A long, unhardened tube shaft in a robot's forearm turns at up to 1,850 rpm, and needs a durable surface for a 38 x 50 x 7 mm lip seal that parts two grease rooms. The part sits on the shaft's 30.03 mm band, between a 32 mm shoulder and a ball bearing of 30 mm bore that is clamped against it 13 mm away; the seal's lip touches about 6 mm from the bearing. Shaft and part enter the seal together, bearing end first, and 60 are needed a year.

The lip rubs at 0.038 x π x 1,850 / 60 = 3.7 m/s, which would soon groove soft steel. Hardening the long shaft would bend it, so the hard surface is a short ring of its own: 100Cr6, turned, hardened, and ground to 38 mm with a finish of Ra 0.4.

The bore is 30 mm, and the 0.03 mm of press holds the ring without a screw or key. The hoop stress stays under 210,000 x 0.03 / 30 = 210 MPa, which the hard steel bears.

The ring is 13 mm long and fills the space, so it is also the bearing's shoulder. Both ends are square for that reason.

At the bearing end the outside tapers over 3 mm to 35 mm. This cone opens the lip as the shaft goes in, and ends 3 mm before the place where the lip runs.

The part in OpenSCAD (millimetres):

```openscad
// J4 track ring.

$fn = 96;

EDGE = 0.3;  // chamfer of turned edges
CONE_L = 3;  // the length of the cone that opens a seal's lip

TRACK_L = 13;
TRACK_OUTSIDE = 38;
TRACK_INSIDE = 30;
CONE_FALL = 1.5;

module turned_section() {
    outer = TRACK_OUTSIDE / 2;
    inner = TRACK_INSIDE / 2;
    polygon([
        [outer - EDGE, 0],
        [outer, EDGE],
        [outer, TRACK_L - CONE_L],
        [outer - CONE_FALL, TRACK_L],
        [inner + EDGE, TRACK_L],
        [inner, TRACK_L - EDGE],
        [inner, EDGE],
        [inner + EDGE, 0]
    ]);
}

rotate_extrude() turned_section();
```
